Datum: drive-end face (y), centreline (x), underside (z); mm.
- Carries the rails and idler of a belt slide and bolts to a machine bed.
- Rails: 20 wide, x ±58.5, undersides at z 34; 27 M5 screws each, y 33 to 1,593. The rail at x +58.5 is the reference.
- Idler blocks: stand at z 18; M6 at x ±38, y 1,621 and 1,701.5; 5 mm dowels at y 1,662.
- End plates at y 0 and 1,710: M5 at x ±85.5, z 9 and 42; 5 mm dowels at x ±58.5, z 29.
- Bed: eight M6 a side, x ±36, from y 40 at 200 pitch.
- M4 square sensor nuts anywhere along both flanks, z 32.5.
- Carriage above: 162 wide down to z 62, 190 wide down to z 71.
- Its ball blocks: 42 wide, centred on the rails, down to z 40.
- Loads: 1.5 kN per ball block, 3.3 kN belt pull.
- At most 10.5 kg/m; indoors.
- 300 a year, plus 300 at 940 long.

Everything but the holes is constant along the length, and two lengths share the section, so it is extruded in 6063-T6. Voids behind 4.5 mm skins bring it to 9.0 kg/m; filled in, it would be 14.6.

The metal stays solid from x 29 to 45, where the bed screws and the idler's M6 threads go. The rail threads are 10 mm deep and open into a void, so they can be tapped through.

An extruded face isn't true enough for ball rails, so the seats are milled. One seat has a 3 mm high shoulder against which the reference rail lies. On the other side the shoulder stands 0.3 mm clear, so that rail can be set parallel.

The side walls rise to 65 mm, 6 mm under the carriage's wings, and leave 3.5 mm beside its body. Each flank has a slot with a 4.5 mm mouth and 7.5 mm of width behind it for the square nuts. The ends are milled, drilled and reamed for the plates.

The model, in FreeCAD:

```python
"""Long base."""

import math

import FreeCAD as App
import Part
from FreeCAD import Vector

LONG = {"base": 1710, "first_screw": 33, "rail_screws": 27, "fixings": 8}
PITCH = {3: 0.5, 4: 0.7, 5: 0.8, 6: 1, 8: 1.25}
TAP_DRILL = {3: 2.5, 4: 3.3, 5: 4.2, 6: 5, 8: 6.8}
CLEAR = {3: 3.4, 4: 4.5, 5: 5.5, 6: 6.6}
COUNTERBORE = {4: 7.5, 5: 9.5, 6: 11}
RUN_OUT = 3  # pitches of drilled hole under a blind thread
LEAD_IN = 0.3
REAM_RUN_OUT = 1
DOWEL_D = 5
DOWEL_HOLE = 6.5
DOWEL_SEAT = DOWEL_D - 0.02  # P7 where a dowel is pressed in, H7 in the piece that it locates
BASE_W, BASE_H = 186, 65
BEVEL_W, BEVEL_H = 3, 8
WALL_X, WALL_STEP_X, WALL_STEP_Z = 84.5, 81, (56, 52)
WALL_GROOVE_Z = 48
SHELF_Z, SEAT_Z, FLOOR_Z = 37, 34, 18
SIDE_GROOVES_Z, GROOVE_W, GROOVE_DEEP = (19.5, 39.5, 43.5), 2, 0.8
T_SLOT_Z, T_SLOT_MOUTH, T_SLOT_LIP = 32.5, 4.5, 1.8
T_SLOT_W, T_SLOT_DEEP = 7.5, 2.7  # takes DIN 562 M4 square nuts
SKIN, CORNER_R, VOID_R = 4.5, 0.5, 1.5
MID_VOID_X = (2, 29)
SEAT_VOID_Z = 24
SIDE_VOID = [(45, SKIN), (79.5, SKIN), (79.5, 15), (88, 15), (88, 24), (84, 24), (84, 32.5), (72, 32.5), (67, SEAT_VOID_Z), (53, SEAT_VOID_Z), (53, FLOOR_Z - SKIN), (45, FLOOR_Z - SKIN)]
SEAT_FLOAT = 0.3  # the second rail is set parallel to the first, clear of its shoulder
FIXING_X, FIXING_Y, FIXING_PITCH, FIXING_SINK = 36, 40, 200, 6.5  # M6 into the machine's bed
END_SCREW_X = 85.5
END_SCREW_Z = (9, 42)
END_THREAD = 14
END_DOWEL_Z = 29  # under the rails
RAIL_X = 58.5
RAIL_W = 20
RAIL_PITCH = 60
BRACKET_X = 38
BRACKET_BACK = 78
FOOT_SCREW_Y = (-11, 69.5)
FOOT_THREAD = 12.5
BRACKET_DOWEL_Y = 30
SIDES = (-1, 1)


def rail_screws(module):
    return [(s * RAIL_X, module["first_screw"] + k * RAIL_PITCH) for s in SIDES for k in range(module["rail_screws"])]


def fixings(module):
    return [(s * FIXING_X, FIXING_Y + k * FIXING_PITCH) for s in SIDES for k in range(module["fixings"])]


def bracket_points(module, along):
    return [(s * BRACKET_X, module["base"] - BRACKET_BACK + y) for s in SIDES for y in along]


END_SCREWS = [(s * END_SCREW_X, z) for s in SIDES for z in END_SCREW_Z]
END_DOWELS = [(s * RAIL_X, END_DOWEL_Z) for s in SIDES]


def on_face(points, y, way):
    """Places at (x, z) on a face across the travel that looks toward way."""
    return [(Vector(x, y, z), Vector(0, way, 0)) for x, z in points]


def on_top(points, z):
    return [(Vector(x, y, z), Vector(0, 0, 1)) for x, y in points]


def bore(place, r, depth):
    """A cylinder that goes down from the face at that place."""
    point, out = place
    return Part.makeCylinder(r, depth, point, out * -1)


def tapped(place, d, depth, blind=True):
    thread = bore(place, d / 2, depth)
    if blind:
        return thread.fuse(bore(place, TAP_DRILL[d] / 2, depth + RUN_OUT * PITCH[d]))
    return thread


def counterbored(place, d, sink, depth):
    return bore(place, COUNTERBORE[d] / 2, sink).fuse(bore(place, CLEAR[d] / 2, depth))


def reamed(place, d, depth):
    point, out = place
    neck = point - out * LEAD_IN
    hole = bore((neck, out), d / 2, depth + REAM_RUN_OUT - LEAD_IN)
    return hole.fuse(Part.makeCone(d / 2, d / 2 + LEAD_IN, LEAD_IN, neck, out))


def rounded_face(corners):
    """A face in the XZ plane from corners (x, z, radius)."""
    points = [Vector(x, 0, z) for x, z, r in corners]
    turns = []
    for i, (x, z, r) in enumerate(corners):
        p = points[i]
        if not r:
            turns.append((p, None, p))
            continue
        a = (points[i - 1] - p).normalize()
        b = (points[(i + 1) % len(points)] - p).normalize()
        half_angle = a.getAngle(b) / 2
        reach = r / math.tan(half_angle)
        middle = p + (a + b).normalize() * (r / math.sin(half_angle) - r)
        turns.append((p + a * reach, middle, p + b * reach))
    edges = []
    for i, (start, middle, end) in enumerate(turns):
        edges.append(Part.LineSegment(turns[i - 1][2], start).toShape())
        if middle is not None:
            edges.append(Part.Arc(start, middle, end).toShape())
    return Part.Face(Part.Wire(edges))


def base_section():
    """The extrusion's section."""
    side, lip = BASE_W / 2, BASE_W / 2 - T_SLOT_LIP

    def groove(z):
        return [(side, z - GROOVE_W / 2), (side - GROOVE_DEEP, z), (side, z + GROOVE_W / 2)]

    def half(shoulder):
        slot = [(side, -T_SLOT_MOUTH / 2), (lip, -T_SLOT_MOUTH / 2), (lip, -T_SLOT_W / 2), (lip - T_SLOT_DEEP, -T_SLOT_W / 2)]
        return [(side - BEVEL_W, 0), (side, BEVEL_H), *groove(SIDE_GROOVES_Z[0]),
                *[(x, T_SLOT_Z + z) for x, z in slot], *[(x, T_SLOT_Z - z) for x, z in reversed(slot)],
                *groove(SIDE_GROOVES_Z[1]), *groove(SIDE_GROOVES_Z[2]),
                (side, BASE_H - BEVEL_H), (side - BEVEL_W, BASE_H), (WALL_X, BASE_H), (WALL_X, WALL_STEP_Z[0]), (WALL_STEP_X, WALL_STEP_Z[1]),
                (WALL_STEP_X, WALL_GROOVE_Z + GROOVE_W / 2), (WALL_STEP_X + GROOVE_DEEP, WALL_GROOVE_Z), (WALL_STEP_X, WALL_GROOVE_Z - GROOVE_W / 2),
                (WALL_STEP_X, SHELF_Z), (shoulder, SHELF_Z), (shoulder, SEAT_Z), (RAIL_X - RAIL_W / 2, SEAT_Z), (RAIL_X - RAIL_W / 2, FLOOR_Z)]

    def corner_radius(x, z):
        if z in (0, FLOOR_Z, BASE_H) or abs(x) == WALL_STEP_X and z == SHELF_Z:
            return CORNER_R
        return 0

    datum = RAIL_X + RAIL_W / 2
    near, far = MID_VOID_X
    mid_void = [(near, SKIN), (far, SKIN), (far, FLOOR_Z - SKIN), (near, FLOOR_Z - SKIN)]
    voids = [rounded_face([(s * x, z, VOID_R) for x, z in void]) for s in SIDES for void in (SIDE_VOID, mid_void)]
    outline = half(datum) + [(-x, z) for x, z in reversed(half(datum + SEAT_FLOAT))]
    return rounded_face([(x, z, corner_radius(x, z)) for x, z in outline]).cut(voids)


module = LONG

length = module["base"]
body = base_section().extrude(Vector(0, length, 0))

holes = [tapped(p, 5, SEAT_Z - SEAT_VOID_Z, blind=False) for p in on_top(rail_screws(module), SEAT_Z)]
holes += [counterbored(p, 6, FIXING_SINK, FLOOR_Z) for p in on_top(fixings(module), FLOOR_Z)]
holes += [tapped(p, 6, FOOT_THREAD) for p in on_top(bracket_points(module, FOOT_SCREW_Y), FLOOR_Z)]
holes += [reamed(p, DOWEL_SEAT, DOWEL_HOLE) for p in on_top(bracket_points(module, [BRACKET_DOWEL_Y]), FLOOR_Z)]
holes += [tapped(p, 5, END_THREAD) for p in on_face(END_SCREWS, 0, -1) + on_face(END_SCREWS, length, 1)]
holes += [reamed(p, DOWEL_SEAT, DOWEL_HOLE) for p in on_face(END_DOWELS, 0, -1) + on_face(END_DOWELS, length, 1)]

result = body.cut(holes).removeSplitter()
Part.show(result)
```
